The vertical axis of a benchtop robot has its motor and brake in a box that is open at the bottom. This part closes that opening against dust and fingers. 600 are needed a year.

Positions are from the rear face of the bracket in front of the box, and from the box's middle plane.
- The box is 50 mm wide outside, has 2 mm walls and reaches 61 mm back. Its rear corners have a 3 mm radius.
- Its lower end has two M3 threads, 6 mm deep, 55.5 mm back and 19.5 mm to either side.
- A slide lies 3 mm below the box's end, from 0 to 28 mm back. Further back, the beam lies 9 mm below.
- The bracket runs on downward past the opening.
- The part carries no load, but travels with the box at 800 mm/s.

With nothing to carry, a flat plate is enough; the 3 mm above the slide sets its thickness. I take 1.5 mm 5052 sheet, laser-cut, tumbled and anodised, which leaves 1.5 mm of air.

The plate is 50 x 60.5 mm, flush with the outside of the box, and its 3 mm corners follow the box's rear corners. The front edge stops 0.5 mm short of the bracket, so the box can be fitted without the plate jamming against it.

Two 3.4 mm holes match the threads at the rear. Screw heads may stand below the plate there, because the beam is 9 mm down at that point. The front has no screws: heads would meet the slide, and the side walls already back the plate's edges.

The part in CadQuery (millimetres):

```python
"""Z box floor. The bracket's rear face lies at y = -15, and further back is toward -y; z points up, and the top face at z = 1.5 meets the box."""

import cadquery as cq

CLEAR = {3: 3.4, 4: 4.5, 5: 5.5, 6: 6.6}
LIGHT_SHEET = 1.5
FLOOR_UNDER = -7
CAP_RADIUS = 3
BOX_PORT = 5.5
Z_HALF = 25
BRACKET = 8
Z_BOX_BACK = -76


def both(size):
    return (-size, size)


def box_ports(half, back):
    return [(y, back + BOX_PORT) for y in both(half - BOX_PORT)]


BRACKET_BACK = FLOOR_UNDER - BRACKET
FLOOR_FRONT = BRACKET_BACK - 0.5

floor = (
    cq.Workplane("XY")
    .center(0, (Z_BOX_BACK + FLOOR_FRONT) / 2)
    .rect(2 * Z_HALF, FLOOR_FRONT - Z_BOX_BACK)
    .extrude(LIGHT_SHEET)
    .edges("|Z")
    .fillet(CAP_RADIUS)
)

ports = (
    cq.Workplane("XY")
    .pushPoints(box_ports(Z_HALF, Z_BOX_BACK))
    .circle(CLEAR[3] / 2)
    .extrude(LIGHT_SHEET)
)

result = floor.cut(ports)
```
